- One pin does two jobs: its top locates a finger on a gripper jaw, and its foot carries the roller by which a cam moves that jaw.
- Datum: the jaw's underside, up positive.
- Jaw: hardened, 7 thick, with a 3 mm hole; the pin must never work loose in it.
- Finger: a 3 mm thick plate on the jaw, with a 3 mm hole. It comes off by hand.
- Roller: bore 2.1, outside 4.4, between −4.9 and −2.5. It turns freely and is kept on by a DIN 6799 clip, size 1.5, 0.4 thick.
- The pin passes a slot 4.8 wide between 0 and −2.3. The housing floor is at −6.5.
- Load: 23 N on the roller at −3.7, reversing up to 360 times a minute.
- Greased once. 3,600 a year.

Every diameter shares one axis, so the pin is turned from C45 bar, hardened to 52 HRC, ground and nickel plated.

It goes in from below until a 3.8 mm shank meets the jaw. The pressed part is 3.01 mm in diameter; pins are graded to their holes for 0.006 to 0.014 mm of interference, as more could crack the hard jaw. Above the jaw 2 mm stands out at 2.98 mm, so the finger slips on and off.

The roller's journal is 2 mm, less than half the roller's outside diameter, which keeps friction low. Bending where it meets the shank is 23 × 1.25 / 0.785 = 37 MPa. The shank ends 0.05 mm above the roller, and the clip's groove is cut just below it.

The tip ends 6.15 mm under the jaw, 0.35 mm clear of the floor.

The model, in CadQuery:

```python
"""Pin. Pressed through the jaw up to its shank: its top locates the finger and its foot carries the cam roller and its clip.
The solid's z = 0 is the pin's tip, 6.15 below the jaw's underside. Names in _Z or _TOP are heights in the whole gripper, where that underside is at 27.5."""

import cadquery as cq

JAW_TOP = 34.5
PIN_TOP = 36.5
LEAD_IN = 0.3
SLIP = 0.02  # comes off a spigot, pin or slide
CAM_T = 2
CAM_Z = 22.8
PIN_ROLLER_L = 2.4
ROLLER_FLOAT = 0.05
PIN_ROLLER_Z = CAM_Z + (CAM_T - PIN_ROLLER_L) / 2
PIN_D = 3  # the top is 3 e8
PIN_PRESS = PIN_D + 0.01  # pins are graded to their holes, 0.006 to 0.014 tight: more would crack the hard jaw
PIN_SHANK, PIN_JOURNAL = 3.8, 2  # under half the roller's size, for low friction; its play outlasts the hardening
CLIP_BORE = 1.5
CLIP_T = 0.4
CLIP_GROOVE_W, PIN_TIP = CLIP_T + 0.05, 0.8
CLIP_Z = PIN_ROLLER_Z - ROLLER_FLOAT - CLIP_T
PIN_Z = CLIP_Z - PIN_TIP
PIN_SHOULDER_Z = PIN_ROLLER_Z + PIN_ROLLER_L + ROLLER_FLOAT
JAW_H = 7
JAW_Z = JAW_TOP - JAW_H

shoulder, seat, press_top, top = (z - PIN_Z for z in (PIN_SHOULDER_Z, JAW_Z, JAW_TOP, PIN_TOP))
pin = (
    cq.Workplane("XY")
    .circle(PIN_JOURNAL / 2).extrude(PIN_TIP)
    .faces(">Z").workplane().circle(CLIP_BORE / 2).extrude(CLIP_GROOVE_W)
    .faces(">Z").workplane().circle(PIN_JOURNAL / 2).extrude(shoulder - PIN_TIP - CLIP_GROOVE_W)
    .faces(">Z").workplane().circle(PIN_SHANK / 2).extrude(seat - shoulder)
    .faces(">Z").workplane().circle(PIN_PRESS / 2).extrude(press_top - seat)
    .faces(">Z").workplane().circle((PIN_D - SLIP) / 2).extrude(top - press_top)
    .faces("<Z or >Z").edges().chamfer(LEAD_IN)
)

result = pin
```
